The pump lever of a hand-operated jack turns on three joints that share one size. One pin design must serve all of them, so 6,000 a year are needed.

From the outer face of the fork's first ear:

- The fork has two ears, each 4.76 mm thick, with an 8.8 mm gap between them. Its far face is at 18.32 mm. The ears have 8 mm holes.
- A tongue 7.94 mm thick, also with an 8 mm hole, sits in the gap.
- There is 8 mm of free room beyond the far ear, and 60 mm beyond the first, from where a pin can go in.
- Load: 5.2 kN at each pump stroke, and 7 kN when the pump bottoms hard. The joints rock through up to 48 degrees.
- The pin must stay in without being tight, and come out in the field with hand tools.
- Oil and grit are about.

Bending sets the strength. With 7 kN on the tongue, each ear carries 3.5 kN at an effective lever of 4.8 mm, or 16.8 N·m. On a 7.9 mm shank that is about 350 MPa, while shear is only 71 MPa. The pin is turned from 42CrMo4, bought quenched and tempered to a yield of 750 MPa. The shank is then ground, 0.1 mm under the 8 mm holes.

A head 12 mm across and 2.5 mm thick holds one side. On the other, a groove 6 mm across and 0.8 mm wide takes a standard E-clip, which a screwdriver removes. The groove starts 18.82 mm from the head, 0.5 mm beyond the fork, so the ears are never pinched. It lies outside the loaded length, where it costs no strength.

Another 1.7 mm of shank beyond the groove backs the clip. The pin stands out 3 mm there, well within the room.

The part in CadQuery (millimetres):

```python
"""Pivot pin."""

import cadquery as cq

STRIP = 4.76
RUNNING_PLAY = 0.1
PIVOT_D = 8
FORK_GAP = 8.8
FORK_WIDTH = FORK_GAP + 2 * STRIP

CLIP_Z, CLIP_GROOVE_D, CLIP_GROOVE_W, PIVOT_HEAD_D, PIVOT_END = FORK_WIDTH + 0.5, 6, 0.8, 12, 2.5  # DIN 6799 6

head = cq.Workplane("XY").circle(PIVOT_HEAD_D / 2).extrude(-PIVOT_END)
shank = cq.Workplane("XY").circle((PIVOT_D - RUNNING_PLAY) / 2).extrude(CLIP_Z + PIVOT_END)
groove = (
    cq.Workplane("XY", origin=(0, 0, CLIP_Z))
    .circle(PIVOT_D / 2)
    .circle(CLIP_GROOVE_D / 2)
    .extrude(CLIP_GROOVE_W)
)

pin = head.union(shank).cut(groove)

result = pin
```
